Teachers change a robot's batteries in class, with its cover off and nothing else undone. This part keeps both batteries in place on a wooden deck.

Datum: on the deck, under the middle of the AA pack's inner end. y points out to the left, x forward.

- AA pack: 32 wide, 58 long, 29.8 mm high, 106 g. It slides out along +y, with its terminals at that end.
- PP3 battery: 48.5 mm long over its terminals, 26.5 mm high, 15.5 to 17.5 mm thick by make, 46 g. It lies along x, centred at about y = -11, and slides out forward, terminals first.
- A platform lies 32.2 mm above the deck and would welcome support.
- Deck pilots for 3 mm screws: (0, 11) and (0, 47).
- Jolts of 3 g. No tools or loose parts for the change.
- One a year.

Loose straps get lost, so each battery slides into a bay and snaps behind a barb. I print the holder in PETG on its floor. The layers then run along the catch arms, which bend without splitting.

The arms are the free ends of 2 mm walls, cut loose from the floor by a slit. The PP3 varies by 2 mm in thickness, so its barb reaches 3 mm: it overlaps the thinnest battery by 0.5 mm and the thickest by 2.5 mm. On a 30 mm arm that bends the plastic by 1.5 x 2 x 2.5 / 30² = 0.8 %. The pack's size is fixed, so a 1 mm barb on a 20 mm arm does. Each barb is sloped both ways, so a firm pull frees the battery.

The platform serves as the roof. The PP3's floor is raised to 5.3 mm, which brings both batteries to 0.4 mm under it. Three walls round the pack rise the full 32.2 mm and support it. Two countersunk screws in the floor stay clear of the sliding pack.

The model, in build123d:

```python
"""Battery holder. Two bays with the platform for a roof: the AA pack slides out to the left, the PP3 forward. Its origin is under the middle of the pack's stop."""

from build123d import *

LEFT, RIGHT = 1, -1
SIDES = (LEFT, RIGHT)
WOOD_D = 3
CLEAR_NO4 = 3.2
SINK_D, LEAD_IN = 2 * WOOD_D, 0.5
STRAP_H = 32.2
BAY_WALL, BAY_FLOOR, BAY_SIDE, BAY_PLAY = 2, 2, 12, 0.25
CATCH_GAP = 1  # between a barb and its bay's floor
AA_CATCH = (20, 1, 1, 3.5)  # the arm's length; the barb's reach, the run of its holding ramp, and its length
PP3_CATCH = (30, 3, 1.8, 5.5)  # it holds every IEC 6LR61, 15.5 to 17.5 thick
AA_X = 72
AA_Y = 10
AA_BOX = (32, 58, 29.8)
AA_SCREWS = 36
PP3 = (48.5, 17.5, 26.5)
STUD_L = 3
PP3_FLOOR = BAY_FLOOR + AA_BOX[2] - PP3[2]
PP3_Y = AA_Y - AA_BOX[1] / 2 - BAY_WALL - BAY_PLAY - PP3[1] / 2
HOLDER_SCREWS = [(AA_X, AA_Y + s * AA_SCREWS / 2) for s in SIDES]


def bay(width, length, floor, catch):
    """A tray along Y with a stop at y = 0. A slit frees the end of its right wall, whose barb has a ramp both ways."""
    arm, barb, ramp, barb_l = catch
    half, root, slit, along = width / 2 + BAY_PLAY, length - BAY_PLAY * ramp / barb, barb + CATCH_GAP, (Align.CENTER, Align.MIN, Align.MIN)
    with BuildPart() as tray:
        with Locations((0, -BAY_WALL)):
            Box(2 * (half + BAY_WALL), BAY_WALL + root + barb_l, BAY_SIDE, align=along)
        with Locations((0, 0, floor)):
            Box(2 * half, root + barb_l, BAY_SIDE, align=along, mode=Mode.SUBTRACT)
        with Locations((half - slit / 2, root - arm)):
            Box(slit, arm + barb_l, floor, align=along, mode=Mode.SUBTRACT)
        with BuildSketch():
            Polygon((half, root), (half, root + barb_l), (half - barb, root + ramp + LEAD_IN), (half - barb, root + ramp), align=None)
        extrude(amount=BAY_SIDE)
    return tray.part


room, stop = AA_BOX[0] + 2 * BAY_PLAY, AA_Y - AA_BOX[1] / 2
tall = AA_BOX[1] - BAY_PLAY - AA_CATCH[0]
aa_bay, pp3_bay = bay(*AA_BOX[:2], BAY_FLOOR, AA_CATCH), bay(PP3[1], PP3[0] - STUD_L, PP3_FLOOR, PP3_CATCH)
with BuildPart() as holder:
    add(aa_bay)
    with Locations(Location((-room / 2, PP3_Y - stop), -90)):
        add(pp3_bay)
    with BuildSketch():  # three walls rise to the platform
        with Locations((0, -BAY_WALL)):
            Rectangle(room + 2 * BAY_WALL, tall + BAY_WALL, align=(Align.CENTER, Align.MIN))
        Rectangle(room, tall, align=(Align.CENTER, Align.MIN), mode=Mode.SUBTRACT)
    extrude(amount=STRAP_H)
    with Locations(*[(x - AA_X, y - stop, BAY_FLOOR) for x, y in HOLDER_SCREWS]):
        CounterSinkHole(CLEAR_NO4 / 2, SINK_D / 2, counter_sink_angle=90)

result = holder.part
```
